At the tail of a folding tool's handle, a sheet-metal trough ends open. Design the block that closes it and carries the tail pin's head.

Datum: the pin's axis where it leaves the handle wall; x toward the tail, y toward the trough's closed bottom, z outward. The trough ends at x -5. Its bottom is at y 8 and its side at z 5.05, joined by a 2.5 mm outside bend; the side reaches down to y -2.7. The wall behind the block ends at x 5.

The pin is 4.4 mm thick, with a head 6.6 mm across and 2 mm high that must lie flush and clamp the block. A lock lug, 2 mm wide, stands 2.5 mm out of the wall below the pin. Its end is 4.4 mm from the axis, its front flank tapers inward by 8° over the last 1 mm, and it moves 1.4 mm away from the pin. The block must take no load from it. Expect drops and sweat. We need 1,000,000 a year.

The block is 10.1 x 14.2 x 5.05 mm, with a pocket, a bore and a notch. Metal injection moulding makes all of that in one shot, and a solid 5 mm section is still practical. I use 420 stainless at 45 HRC, to take drops on the corner.

Its front face stands 0.1 mm from the trough's end. Through that gap the trough limits how far the block can turn on its single pin. With the play in the bore, that is about 1° one way but 3° the other, as the trough's side ends 2.7 mm below the pin. The outer edges are rounded by 2.5 mm, apart from the one at the joint, so the trough's bend runs on over the block.

The head sits in a pocket 6.9 mm across and 2 mm deep, with 3.05 mm of metal under it to clamp. The lug's notch has 0.5 mm of room on each side, so the lug doesn't bear here, even when a drop has turned the block. The full 3° moves the notch's mouth 0.28 mm, so 0.25 mm of room would let it onto the lug. The thinnest place is the 0.75 mm web between the notch and the head's pocket; under the head, 1.95 mm is left between notch and bore.

CAD program (FreeCAD, mm):

```python
"""Left bolster. Origin, x and y are the brief's, but outward is -z here."""

from math import radians, tan
import FreeCAD as App
import Part
from FreeCAD import Vector

BORE = 4.5
TAIL_HEAD_D = 6.6
HEAD_H = 2
SHEET, BEND_R, CHANNEL, TROUGH = 1, 1.5, 8, 4.05
TAIL = 87
RIM = 8
RIM_X = (-5.2, 82)
WALL_Z, SIDE_Z = CHANNEL / 2 + SHEET, CHANNEL / 2 + TROUGH + 2 * SHEET  # outer faces
BOLSTER = [(RIM_X[1] + 0.1 - TAIL, RIM), (RIM_X[1] + 0.1 - TAIL, -6.2), (5.2, -6.2), (5.2, RIM)]
BAR_W, BAR_DOWN, BAR_TAPER = 2, 4.4, 8  # the lock lug: its width, its end's distance from the pin's axis, and the taper of its front flank in degrees
NOTCH_FLOOR = 4.2


def polygon_face(points):
    """The flat face inside a closed outline of x, y points."""
    corners = [Vector(x, y, 0) for x, y in points]
    return Part.Face(Part.makePolygon(corners + corners[:1]))


def notch(play=0):
    """The outline of the lock lug's notch, about the pin's axis, with play on each side."""
    side, knee = BAR_W / 2 + play, BAR_DOWN + 1
    return polygon_face(
        [(side, -NOTCH_FLOOR), ((knee - NOTCH_FLOOR) * tan(radians(BAR_TAPER)) - side, -NOTCH_FLOOR), (-side, -knee), (-side, -9), (side, -9)]
    )


side = -1

thickness = SIDE_Z - WALL_Z
through = Vector(0, 0, side * thickness)
bolster = polygon_face(BOLSTER).extrude(through)

# Round the two upright corners at the +x end
for (x, y), radius in ((BOLSTER[2], 5.5), (BOLSTER[3], 7.5)):
    middle = Vector(x, y, side * thickness / 2)
    corner = [e for e in bolster.Edges if e.CenterOfMass.distanceToPoint(middle) < 0.001]
    bolster = bolster.makeFillet(radius, corner)

# Round the outer face's rim, except along its -x end
rim = [
    e
    for e in bolster.Edges
    if abs(e.CenterOfMass.z - side * thickness) < 0.001 and e.CenterOfMass.x > BOLSTER[0][0] + 0.001
]
bolster = bolster.makeFillet(BEND_R + SHEET, rim)

bore = Part.makeCylinder(BORE / 2, thickness, Vector(0, 0, 0), Vector(0, 0, side))
head = Part.makeCylinder(TAIL_HEAD_D / 2 + 0.15, HEAD_H, through, Vector(0, 0, -side))

# The notch clears the lug even when a drop has turned the block
result = bolster.cut(notch(0.5).extrude(through)).cut(bore).cut(head)
Part.show(result)
```
